Job: carry one motor of a quadcopter out from its centre box, with three motor leads running inside.

Datum is the tube's inner end. Clamps with 20 mm round seats hold the first 50 mm and the last 34 mm. Their end shoulders stand at -0.3 and 255.3 mm. In each clamp two pegs, 3.95 mm across and 1.5 mm high, point at the axis from above and below, 17 mm from the tube's end.

The motor axis is at 303.5 mm and lifts with 27 N. The two clamps must not be turned against each other by more than 1° about the tube, with no adjustment at assembly. Mass matters, as does resistance to damp. Make 8,000 a year.

The seats call for 20 mm outside and the shoulders for 255 mm of length, with 0.3 mm free at each end. What remains is wall and material.

A 1 mm wall gives a section modulus of 270 mm³. At the inner clamp's mouth the moment is 27 x 253.5 = 6.8 N m, so the stress is 25 MPa, which phenolic laminate tube bears. The bore is 18 mm, for the leads.

The tube is sawn from stock. A 4 mm hole through both walls, 17 mm from each end, takes the pegs. Both holes are drilled in one clamping of a jig, so they are parallel. The pegs' play of 0.025 mm at a 10 mm radius then allows 0.14° an end, about 0.3° together.

The weak side is stiffness: at 7 GPa the motor rises about 7.5 mm at full thrust.

The part in OpenSCAD (millimetres):

```openscad
// Arm tube.

$fn = 96;

tube_wall = 1;
arm_d = 20;
arm_l = 255;
peg_hole = 4;  // a cross hole near each end of the tube, drilled in one jig
peg_at = 17;

eps = 0.1;

module tube(diameter, length) {
    difference() {
        cylinder(d = diameter, h = length);
        translate([0, 0, -eps])
            cylinder(d = diameter - 2 * tube_wall, h = length + 2 * eps);
    }
}

difference() {
    tube(arm_d, arm_l);
    for (z = [peg_at, arm_l - peg_at])
        translate([0, 0, z])
            rotate([0, 90, 0])
                cylinder(d = peg_hole, h = arm_d + 2 * eps, center = true);
}
```
